This part is the finger knob of an air bleed on a vacuum manifold. Screwed in, it keeps air out; backed off, it lets in enough to trim the vacuum or vent the chamber. It fits a fixed stainless body, measured here outward from the end of its hexagon:

- M10 x 0.75 thread from 1.3 to 6.5 mm, then 8 mm plain to 9.5.
- 30° cone, from 8 mm diameter at 9.5 to 6.4 mm at 12.5.
- A waist 5 mm in diameter from 12.5 to 15.1, with a 2 mm hole right through it at 13.8, which leads to the vacuum.
- O-ring 5 x 1 mm, centred at 16.8, in a groove 5 mm in diameter.
- End of the nose, 6.4 mm in diameter, at 18.5. The body's 3 mm bore, which is under vacuum, opens here too.

Requirements:

- Shut on the cone, clear of the hexagon; vent fully in two turns.
- Hold any setting by the O-ring's friction.
- Air must still enter while finger and thumb hold the knob.
- The chamber's glass is 22.5 mm from the axis; leave room for fingers.
- 68 kPa of vacuum, solvent vapour, 5 to 40 °C.
- Make 1,000 a year.

Air has to enter this knob, cross a cone and reach the body's hole, with no other way in. Polypropylene stands solvent vapour and is soft enough to seal on a steel cone. At this volume I turn it from rod, and drill the vents in a jig.

From the open end come 6 mm of M10 x 0.75 thread, a short plain space, a 30° cone and a blind 6.6 mm bore. The cone meets the body's while the cap is still 1 mm off the hexagon, and the bore's floor stays 0.7 mm clear of the nose. So the cone is the only stop. The bore leaves the O-ring 0.8 mm for its 1 mm cord; that 20% squeeze holds the setting. The body's bore opens at the nose, so it is the cap's blind end that keeps air out there, not the O-ring. The cone also leads the O-ring in.

Four 2 mm vents open into the plain space, between thread and cone. With two covered by finger and thumb, the other two still give 6.3 mm², as much as the body's cross hole.

The outside is 15 mm in diameter and 20 long, which leaves 15 mm to the glass for fingers.

The part in OpenSCAD (millimetres):

```openscad
// Bleed cap. z = 0 is its open end, 1 mm outward from the end of the body's hexagon when shut.
// Only BLEED_CONE_Z and CAP_Z count from the hexagon's other face, 11.5 mm further in.

$fn = 96;

EDGE = 0.5;  // chamfer on turned and moulded ends
BLEED_THREAD = 10;
BLEED_CONE_D = 8;
BLEED_CONE_Z = 21;
BLEED_ANGLE = 30;
BLEED_GLAND = 6.6;
CAP_D = 15;
CAP_Z = 12.5;
CAP_L = 20;
VENT_D = 2;
VENT_Z = 7;
VENTS = 4;
CAP_TAP = 6;
CAP_DRILL = 8.2;
CAP_END = 1.8;
eps = 0.002;

// Round piece, from (diameter, z) points of its half section.
module turned(points) {
    rotate_extrude()
        polygon([for (p = points) [p[0] / 2, p[1]]]);
}

function point_depth(d, angle) = d / 2 / tan(angle / 2);

FINE_CORE = 9.2;  // core of the M10 x 0.75 thread
CAP_SEAT = BLEED_CONE_Z - CAP_Z;  // its cone lies on the body's
SOCKET_PROFILE = [
    [BLEED_CONE_D + (CAP_SEAT - CAP_DRILL) / point_depth(1, BLEED_ANGLE), CAP_DRILL],
    [BLEED_GLAND, CAP_SEAT + point_depth(BLEED_CONE_D - BLEED_GLAND, BLEED_ANGLE)],
    [BLEED_GLAND, CAP_L - CAP_END]
];

module cap() {
    difference() {
        turned([
            [0, 0], [CAP_D - 2 * EDGE, 0], [CAP_D, EDGE],
            [CAP_D, CAP_L - EDGE], [CAP_D - 2 * EDGE, CAP_L], [0, CAP_L]
        ]);
        turned(concat(
            [[0, -eps], [BLEED_THREAD, -eps], [BLEED_THREAD, CAP_TAP],
             [FINE_CORE, CAP_TAP], [FINE_CORE, CAP_DRILL]],
            SOCKET_PROFILE,
            [[0, CAP_L - CAP_END]]
        ));
        // the vents just break through the step at the end of the thread
        for (i = [0 : VENTS - 1])
            rotate([0, 0, i * 360 / VENTS])
                translate([0, 0, VENT_Z])
                    rotate([0, 90, 0])
                        cylinder(r = VENT_D / 2 + eps, h = CAP_D);
    }
}

cap();
```
